The top plate of a drone's centre frame has a 132 mm round opening, through which the electronics are lifted out. The canopy above is held by a single screw at the opening's centre, on a small steel post. Design what carries that post. Two standoffs with M3 threads rise 18 mm above the plate, 76 mm to either side of the centre. The post is tapped M3 and is screwed on from below. Under the centre, a flight controller needs its headroom, so nothing may hang more than 3 mm below the standoffs' tops. The canopy's inside is about 7 mm above them in the middle. The canopy weighs 0.25 kg and can pull up with 5 N. It must come off quickly for access to the electronics. 400 a year.

A flat strip fits between controller and canopy. It is routed from 1.5 mm 7075 sheet and anodised: 16 mm wide with round ends, 168 mm long, with three 3.4 mm holes, one over each standoff and one for the post.

The 5 N pull at mid-span gives 5 x 152/4 = 190 N mm. Across the centre hole the section modulus is 12.6 x 1.5²/6 = 4.7 mm³, so the stress is 40 MPa. The strip bends by about 1.1 mm, counted as freely supported, which a canopy can tolerate. A folded edge would stiffen it but would take headroom. Two screws free it, and its narrow width leaves most of the opening in reach even when it is fitted.

The model, in CadQuery:

```python
"""Bridge. Carries the canopy's post across the opening; z = 0 lies on the standoffs' tops."""

import cadquery as cq

M3_CLEAR = 3.4
PLATE_T = 1.5
BRIDGE_W = 16
SHEAR_X = 76
SIDES = (1, -1)
WEB_MIDDLES = [(side * SHEAR_X, 0) for side in SIDES]
BRIDGE_HOLES = [*WEB_MIDDLES, (0, 0)]

result = (
    cq.Workplane("XY")
    .slot2D(2 * SHEAR_X + BRIDGE_W, BRIDGE_W)
    .extrude(PLATE_T)
    .pushPoints(BRIDGE_HOLES)
    .circle(M3_CLEAR / 2)
    .cutThruAll()
)
```
